A sampling bottle is 89 mm across and 185 mm long, and closes at both ends at depth. Each mouth is a cone at 35° to the axis, narrowing from 78 to a 66 mm bore, with a soft O-ring of 69 × 3.5 mm in it. A loop of 6 mm silicone tube through the bore pulls the two closures together with 35 N when shut and 115 N when open. Until it is fired, each closure hangs over the bottle's inboard rim, held by a lanyard's 1.6 mm wire hook. It must find its seat from any angle, without a hinge. The job is 48 pieces a year for seawater use.

With no hinge to guide it, the sealing face has to be a ball. A radius of 43 mm meets the 35° cone 55° from the ball's pole. The spherical band runs from 37° to 78°, so the cap seals when tilted by up to 17°.

A 30 mm boss reaches 75 mm from the ball's centre. The tube pulls through it at 67 mm, far below the centre, and so rights the cap. Two shut caps still leave about 74 mm between their bosses. The plain round part of the boss rests on the bottle's rim while the cap is open.

The 8 mm cross hole opens on two flats 26 mm apart, and its mouths have a 3 mm radius so that they don't cut the stretched silicone. A 14 mm stem outside has a 5 mm hole for the hook.

PVC stands seawater and turns cleanly from bar. The ball and stem take two chuckings; the cross hole is milled from both sides.

The part in build123d (millimetres):

```python
"""Bottle cap. Its ball centres itself in the seat and seals at any tilt up to 17 degrees; the cord pulls on the far end of the boss and rights it."""

import math
from build123d import *

UP = (Align.CENTER, Align.CENTER, Align.MIN)


def sin(degrees):
    return math.sin(math.radians(degrees))


def cos(degrees):
    return math.cos(math.radians(degrees))


CAP_D, CAP_T, BALL_R, CAP_FLAT, CAP_BOSS, CAP_BOSS_L, CAP_BOSS_R = 84, 4, 43, 52, 30, 75, 3  # heights on a cap count from the centre of its ball
CAP_STEM, CAP_STEM_L, HOOK_HOLE, HOOK_Z = 14, 30, 5, 23
CORD_HOLE = 8
CORD_Z = -67
CORD_FLATS, CORD_FLAT_W, CORD_MOUTH_R = 26, 16, 3  # the cord's hole opens on two flats, with rounded mouths


def hole(d, depth):
    with Locations((0, 0, -depth)):
        Cylinder(d / 2, depth + 0.2, align=UP, mode=Mode.SUBTRACT)


def radially(az, radius, z):
    """A place on a cylinder, with z pointing outward, x round it and y up."""
    return wall(az, radius, 0, z)


def wall(az, out, along, z):
    """A place on an upright plane that faces az: z is its normal, x runs along it and y is up."""
    return Plane((out * cos(az) - along * sin(az), out * sin(az) + along * cos(az), z), (-sin(az), cos(az), 0), (cos(az), sin(az), 0)).location


def on_ball(d):
    return d / 2, -math.sqrt(BALL_R ** 2 - (d / 2) ** 2)


CAP_EDGE_Z = on_ball(CAP_D)[1]
CAP_BACK_Z = CAP_EDGE_Z + CAP_T
CAP_BACK = [(CAP_D / 2, CAP_BACK_Z - 1), (CAP_D / 2 - 1, CAP_BACK_Z), (CAP_STEM / 2 + 4, CAP_BACK_Z + 2), (CAP_STEM / 2, CAP_BACK_Z + 6), (CAP_STEM / 2, CAP_STEM_L - 1), (CAP_STEM / 2 - 1, CAP_STEM_L), (0, CAP_STEM_L)]
CAP_FLAT_Z = on_ball(CAP_FLAT)[1]

with BuildPart() as cap:
    with BuildSketch(Plane.XZ) as section:
        Circle(BALL_R)
        with Locations((0, CAP_EDGE_Z)):
            Rectangle(BALL_R, CAP_EDGE_Z - CAP_FLAT_Z, align=(Align.MIN, Align.MAX), mode=Mode.INTERSECT)
        Polygon((0, -CAP_BOSS_L), (CAP_BOSS / 2, -CAP_BOSS_L), (CAP_BOSS / 2, CAP_EDGE_Z), on_ball(CAP_D), *CAP_BACK, align=None)
        fillet(section.vertices().group_by(Axis.Y)[0].sort_by(Axis.X)[-1], CAP_BOSS_R)
    revolve(axis=Axis.Z)
    with Locations([radially(az, CORD_FLATS / 2, CORD_Z) for az in (90, -90)]):
        Box(CAP_BOSS, CORD_FLAT_W, CAP_BOSS, align=UP, mode=Mode.SUBTRACT)
    with Locations(radially(90, CORD_FLATS / 2, CORD_Z)):
        hole(CORD_HOLE, CAP_BOSS)
    fillet(cap.edges(Select.LAST).filter_by(GeomType.CIRCLE), CORD_MOUTH_R)
    with Locations(radially(90, CAP_STEM / 2, HOOK_Z)):
        hole(HOOK_HOLE, CAP_STEM)

result = cap.part
```
